The battery of a toy quadcopter goes in and out through the tail, by hand and without tools, because a camera hangs below. Take the bay's mouth as datum: the bay is 29.3 mm wide, 11.5 mm high and 73.3 mm deep, with two cross straps as its roof. The floor has a window under each strap, as wide as the bay, and the front strap carries a 3 mm foam pad, 24 mm wide, that presses on the battery. Each side wall has a slot from 6.2 to 11.5 mm inside the mouth, reaching 5.8 mm above the floor. The tail overhangs the mouth by 8.3 mm at roof height. This part closes the bay and carries the cell, a soft pouch of 45 x 26 x 8.5 mm and 15 g, with two leads at its rear end and a 3 mm foam pad ahead of it. It must hold in a crash and let a finger get the cell out; 100,000 are made a year.

A pouch has no firm surface to pull on, so the door becomes a drawer that brings the cell out with it. It is 29 mm wide, with walls about 1 mm thick round a 47.1 x 26.8 mm pocket; the pad is pressed to 2.1 mm in front.

The sides run on behind the pocket as two spring arms about 33 mm long, tapering from 2.2 to 1.3 mm. Each has a square barb, 1.25 mm high, that drops into a slot in the bay. The ribbed ears stand 10 mm out of the mouth, so one pinch frees both barbs. A fixed rear face between the arms shuts the bay and keeps them from being bent too far.

Ramps at the nose lead the drawer under the straps. Two floor windows of 19 x 17 mm let a finger push the cell out, and a notch at the back passes the leads. Moulded ABS suits the springs, and all walls draw one way.

The part in FreeCAD (millimetres):

```python
"""Battery door."""

import math

import FreeCAD as App
import Part
from FreeCAD import Vector

WALL = 1.0
DRAFT = 1  # degrees, on bosses and ribs
BELLY_Z = 26.5
BAY_FLOOR, BAY_ROOF, BAY_END = BELLY_Z + WALL, 39, 48
LATCH_Y = (36.8, 41.5)
BATTERY, BATTERY_Y = (26, 45, 8.5), 0.5  # an 852643 cell, 2 longer for its protection board
FOAM_FITTED = 2.1
CELL_LEAD_X, CELL_LEAD_PITCH = 6, 2
TRAY_HALF, TRAY_WALL, TRAY_DRAFT, TRAY_PLAY = 14.5, 0.9, 0.55, 0.25
TRAY_Z, TRAY_TOP, TRAY_NOSE = BAY_FLOOR + TRAY_WALL, BAY_ROOF - TRAY_PLAY, 35.7  # tops of its floor, its sides and its front wall
TRAY_ROOT = TRAY_WALL + 0.2  # thickness of its walls at the floor
POCKET_Y = (BATTERY_Y - BATTERY[1] / 2 - FOAM_FITTED, BATTERY_Y + BATTERY[1] / 2)  # 47.1 x 26.8 x 10.6 under the straps
TRAY_FRONT, CATCH_Y = POCKET_Y[0] - TRAY_ROOT, POCKET_Y[1] + TRAY_ROOT
TRAY_WINDOW, TRAY_RAMP = (19, 17), (2, 0.7)
DOOR_Y, DOOR_HALF, DOOR_RIB = BAY_END - 0.7, 10.3, 4  # the face that shuts the bay
CATCH_T = (2.2, 1.3)
CATCH_END = 58
BARB_Y, BARB_L, BARB_OUT, BARB_Z = LATCH_Y[1] + 0.2, 3.8, 1.25, 33


def outline(points, z, inset=0):
    """A closed wire at z through counterclockwise points, moved inward by the inset with sharp corners."""
    points = [Vector(x, y, z) for x, y in points]
    corners = []
    for before, point, after in zip(points[-1:] + points[:-1], points, points[1:] + points[:1]):
        a, b = (point - before).normalize(), (after - point).normalize()
        m, n = Vector(-a.y, a.x, 0), Vector(-b.y, b.x, 0)
        corners.append(point + (m + n) * (inset / (1 + m.dot(n))))
    return Part.makePolygon(corners + corners[:1])


def rounded(width, length, radius, y, z):
    """A rectangle with round corners, centred on (0, y, z)."""
    dx, dy = width / 2 - radius, length / 2 - radius
    centres = [(dx, y + dy, 0), (-dx, y + dy, 90), (-dx, y - dy, 180), (dx, y - dy, 270)]
    arcs = [Part.makeCircle(radius, Vector(cx, cy, z), Vector(0, 0, 1), a, a + 90) for cx, cy, a in centres]
    edges = []
    for arc, following in zip(arcs, arcs[1:] + arcs[:1]):
        edges += [arc, Part.makeLine(arc.Vertexes[-1].Point, following.Vertexes[0].Point)]
    return Part.Wire(edges)


def pad(x0, x1, y0, y1, z0, z1, draft=DRAFT):
    """A rib or pocket of that plan at z1, that grows toward z0 by its draft."""
    grow = abs(z1 - z0) * math.tan(math.radians(draft))
    plans = [outline([(x0 - g, y0 - g), (x1 + g, y0 - g), (x1 + g, y1 + g), (x0 - g, y1 + g)], z) for z, g in ((z0, grow), (z1, 0))]
    return Part.makeLoft(plans, True, True)


def both(solid):
    return [solid, solid.mirror(Vector(0, 0, 0), Vector(1, 0, 0))]


def mirrored(points):
    return points + [(-x, z) for x, z in points[::-1]]


def drawer_plan():
    """Half of the drawer's outline: the nose's corner, the side, and the spring arm with the ribs on its ear."""
    ear = [(0, 7.9), (0.5, 7.3), (0.5, 6.7), (0, 6.1), (0, 5.2), (0.5, 4.6), (0.5, 4), (0, 3.4), (0, 2.4), (1, 0.8), (1, 0), (0.5 - CATCH_T[1], 0), (-CATCH_T[1], 1.5)]
    return [(TRAY_HALF - 0.7, TRAY_FRONT), (TRAY_HALF, TRAY_FRONT + 1.3), *[(TRAY_HALF + x, CATCH_END - y) for x, y in ear],
            (TRAY_HALF - CATCH_T[0], CATCH_Y + 0.8), (TRAY_HALF - CATCH_T[0] - 0.6, CATCH_Y)]


def make_battery_door():
    """A drawer that carries the cell. Its two ears stand out under the tail: one pinch frees both barbs and draws it out. The bay's mouth is at y = 48 and its floor at z = 27.5; the nose points to -y."""
    (front, back), height = POCKET_Y, TRAY_TOP - TRAY_Z
    slope = math.tan(math.radians(TRAY_DRAFT))
    plan = mirrored(drawer_plan())
    door = Part.makeLoft([outline(plan, z, inset) for z, inset in ((BAY_FLOOR, 0), (TRAY_Z, 0), (TRAY_TOP, height * slope))], True, True)

    # the cell's pocket
    pocket = []
    for rise in (0, height + 1):
        grow = rise * slope
        pocket.append(rounded(2 * (TRAY_HALF - TRAY_ROOT + grow), back - front + 2 * grow, 0.8 + grow, (front + back) / 2, TRAY_Z + rise))
    door = door.cut(Part.makeLoft(pocket, True, True))

    # The face that shuts the bay stands on a floor and two ribs, and stops the arms from being bent too far
    added = [pad(-DOOR_HALF, DOOR_HALF, back + 0.5, DOOR_Y, BAY_FLOOR, TRAY_Z, 0),
             pad(0.1 - DOOR_HALF, DOOR_HALF - 0.1, DOOR_Y - 0.1 - TRAY_WALL, DOOR_Y - 0.1, TRAY_Z, TRAY_TOP, TRAY_DRAFT)]
    added += both(pad(DOOR_HALF - 0.2 - TRAY_WALL, DOOR_HALF - 0.2, back + 0.5, DOOR_Y - 0.5, TRAY_Z, TRAY_Z + DOOR_RIB))

    # barbs
    barb = [(TRAY_HALF - 0.3, BARB_Y - BARB_L - 0.7), (TRAY_HALF + BARB_OUT, BARB_Y - 0.7), (TRAY_HALF + BARB_OUT, BARB_Y), (TRAY_HALF - 0.3, BARB_Y)]
    added += both(Part.makeLoft([outline(barb, BAY_FLOOR), outline(barb, BARB_Z, (BARB_Z - BAY_FLOOR) * slope)], True, True))
    for solid in added:
        door = door.fuse(solid).removeSplitter()

    # ramps at the nose lead it into the mouth, over the windows in the bay's floor and under the straps
    ramps = [
        [(TRAY_FRONT - 1, TRAY_NOSE), (front + 1, TRAY_NOSE), (front + 9, TRAY_TOP + 0.2), (TRAY_FRONT - 1, TRAY_TOP + 0.2)],
        [(TRAY_FRONT - TRAY_RAMP[0], BAY_FLOOR + 2 * TRAY_RAMP[1]), (TRAY_FRONT - TRAY_RAMP[0], BAY_FLOOR), (TRAY_FRONT + TRAY_RAMP[0], BAY_FLOOR)],
    ]
    for ramp in ramps:
        profile = Part.makePolygon([Vector(-TRAY_HALF - 1, y, z) for y, z in ramp + ramp[:1]])
        door = door.cut(Part.Face(profile).extrude(Vector(2 * (TRAY_HALF + 1), 0, 0)))

    door = door.cut(pad(CELL_LEAD_X - CELL_LEAD_PITCH, CELL_LEAD_X + CELL_LEAD_PITCH, back - 1, DOOR_Y + 1, TRAY_TOP + 1, TRAY_Z + 2.5))  # the leads' way

    # a finger lifts the cell out through two windows; a third saves weight
    pitch = TRAY_WINDOW[1] + 3
    windows = [rounded(*TRAY_WINDOW, 3, BATTERY_Y + y, BAY_FLOOR) for y in (-pitch / 2, pitch / 2)]
    windows.append(rounded(2 * DOOR_HALF - 5, DOOR_Y - CATCH_Y - 4, 3, (CATCH_Y + DOOR_Y - TRAY_ROOT) / 2, BAY_FLOOR))
    for window in windows:
        door = door.cut(Part.Face(window).extrude(Vector(0, 0, TRAY_WALL)))
    return door.removeSplitter()


result = make_battery_door()
Part.show(result)
```
